A ground glass stopcock plug has to be kept drawn into its barrel, yet come out for cleaning. Design the spring that does this.

Measure x along the plug's axis from the flank of a groove in its tail. The flank is flat between radii of 4.2 and 4.8 mm, and the tail beyond it is 10.2 mm across. The groove's root is 7.4 mm in diameter. The barrel's end face stands at x = 3, within 0.2 mm, and is flat between radii of 5.8 and 8 mm.

Push the flank away from the barrel with about 5 N while the plug turns. A 10 N pull the other way may move the plug 0.5 mm. The spring goes on and off sideways by hand, with no more than 15 N, and must not fall off or scratch the glass. It stays dry apart from drips. We need 3,000 a year.

A folded strip fills the 3 mm gap and pushes both ways. It is stainless spring steel 301, 0.25 mm thick, laser-cut and formed on a multi-slide. Tumbling takes off the burrs that would scratch glass.

The fold goes in first. Its nose is 2.5 mm thick, so it enters without pinching. An 8.2 mm slot through the fold passes the 7.4 mm root and leaves two arms 4.9 mm wide. With 5 N at 12 mm they see about 590 MPa, well within hard-rolled strip. The bends have 1 mm inner radii, four thicknesses.

A clip formed to its fitted shape would not push on the plug at all. So it is formed wider: the fold turns 164 degrees instead of 173, and the ridge's crest 27 instead of 32. Closing these 9 and 5 degrees in the gap gives the push of about 5 N. The program draws the clip as formed, and with FREE = 0 as fitted.

A ridge 0.34 mm high across the outer leaf springs up beside the tail and holds the clip on. Its back slopes at 25 degrees, so a firm pull frees it. The inner leaf's slot ends sooner and stops on the groove's root.

As fitted, that leaf's two ends turn up to within 0.4 mm of the outer leaf. A pull on the plug closes this gap, and then they prop it.

CAD program (OpenSCAD, mm):

```openscad
// Clip, as formed. As fitted (FREE = 0), the outer leaf lies on the groove's flank at x = 0, the inner leaf on the barrel.

$fn = 96;
eps = 0.01;

CLIP_W = 18;
CLIP_SPAN = 3;
SLOT_W = 8.2;
STRIP_T = 0.25;
BEND_R = 4 * STRIP_T;
LEAF_END = 12;  // the outer leaf's flat, from the plug's axis
CATCH_AT = -2.8;
CATCH_ANGLE = 25;  // a ridge that springs up past the tail
CATCH_L = 0.3;
RAMP_ANGLE = 7;  // its lead-in from the fold
INNER_L = 21;  // the inner leaf
SLIT_W = 1;  // the gap between its two arms
STOP_GAP = 0.4;  // a pull on the handle closes it, then the arms' ends prop the outer leaf
STOP_L = CLIP_SPAN - 2 * STRIP_T - BEND_R - STOP_GAP;
LEAF_CORNER = 2;
ARM_CORNER = 0.8;
FREE = 1;  // 1 draws the clip as formed, 0 as fitted
FOLD_SPREAD = 9;  // degrees that the fold and the ridge's crest open when free, for a push of about 5 N
RIDGE_SPREAD = 5;
RAMP_DROP = CLIP_SPAN - STRIP_T + CATCH_L * sin(CATCH_ANGLE) - (2 * BEND_R + STRIP_T) * cos(CATCH_ANGLE);
RAMP_L = RAMP_DROP / sin(RAMP_ANGLE);
CLIP_BENDS = [  // from the outer leaf on: angle as fitted, spread when free, and the straight that follows
    [-CATCH_ANGLE, 0, CATCH_L],
    [CATCH_ANGLE + RAMP_ANGLE, RIDGE_SPREAD, RAMP_L],
    [180 - RAMP_ANGLE, FOLD_SPREAD, INNER_L],
    [90, 0, STOP_L],
];
GROOVE_D = 7.4;

// Unit vector to the left of a heading
function left(heading) = [-sin(heading), cos(heading)];

// Points and headings along the strip's outer face, from bend i on
function run(start, heading, free, i = 0) =
    i == len(CLIP_BENDS) ? [[start, heading]] :
    let (
        angle = CLIP_BENDS[i][0] - free * CLIP_BENDS[i][1],
        length = CLIP_BENDS[i][2],
        r = angle > 0 ? BEND_R + STRIP_T : -BEND_R,
        centre = start + r * left(heading),
        n = ceil(abs(angle) / 360 * $fn),
        bend = [for (k = [0:n]) let (a = heading + angle * k / n) [centre - r * left(a), a]],
        next = heading + angle,
        end = bend[n][0] + length * [cos(next), sin(next)]
    )
    concat(bend, run(end, next, free, i + 1));

// The whole outer face, from the end of the outer leaf
function outer_face(free) = concat([[[0, LEAF_END], -90]], run([0, CATCH_AT], -90, free));

module strip() {
    path = outer_face(FREE);
    polygon(concat(
        [for (p = path) p[0]],
        [for (i = [len(path) - 1:-1:0]) path[i][0] + STRIP_T * left(path[i][1])]
    ));
}

module slot(end) {
    hull()
        for (y = [end - INNER_L + SLOT_W / 2, end - SLOT_W / 2])
            translate([y, 0]) circle(d = SLOT_W);
}

// Carries a cut from the inner leaf as fitted to the inner leaf as drawn
module on_inner_leaf() {
    fitted = outer_face(0);
    drawn = outer_face(FREE);
    old_end = fitted[len(fitted) - 1];
    new_end = drawn[len(drawn) - 1];
    translate(new_end[0]) rotate(new_end[1] - old_end[1]) translate(-old_end[0]) children();
}

// The slot and the slit between the arms, with the arms' corners rounded
module inner_opening() {
    offset(r = -ARM_CORNER) offset(delta = ARM_CORNER) {
        slot(GROOVE_D / 2);
        translate([0, -SLIT_W / 2]) square([LEAF_END, SLIT_W]);
    }
}

// What a fillet takes off a corner at the origin
module corner(r) {
    difference() {
        translate([-eps, -eps]) square(r + eps);
        translate([r, r]) circle(r);
    }
}

difference() {
    linear_extrude(CLIP_W, center = true) strip();

    // The slot ends sooner in the inner leaf, which stops on the groove's root, clear of its radii
    rotate([90, 0, 90])
        linear_extrude(CLIP_SPAN, center = true) slot(SLOT_W / 2);
    on_inner_leaf() translate([2 * STRIP_T, 0, 0]) rotate([90, 0, 90])
        linear_extrude(CLIP_SPAN - 2 * STRIP_T + eps) inner_opening();

    for (side = [0, 1]) mirror([0, 0, side]) {
        // Ends of the arms
        on_inner_leaf() translate([STRIP_T + STOP_GAP, LEAF_END, 0]) rotate([90, 0, 0])
            linear_extrude(2 * BEND_R) {
                translate([0, SLIT_W / 2]) corner(ARM_CORNER);
                translate([0, CLIP_W / 2]) mirror([0, 1]) corner(ARM_CORNER);
            }
        // End of the outer leaf
        translate([-eps, LEAF_END, CLIP_W / 2]) rotate([90, 0, 90])
            linear_extrude(STRIP_T + 2 * eps) rotate(180) corner(LEAF_CORNER);
    }
}
```
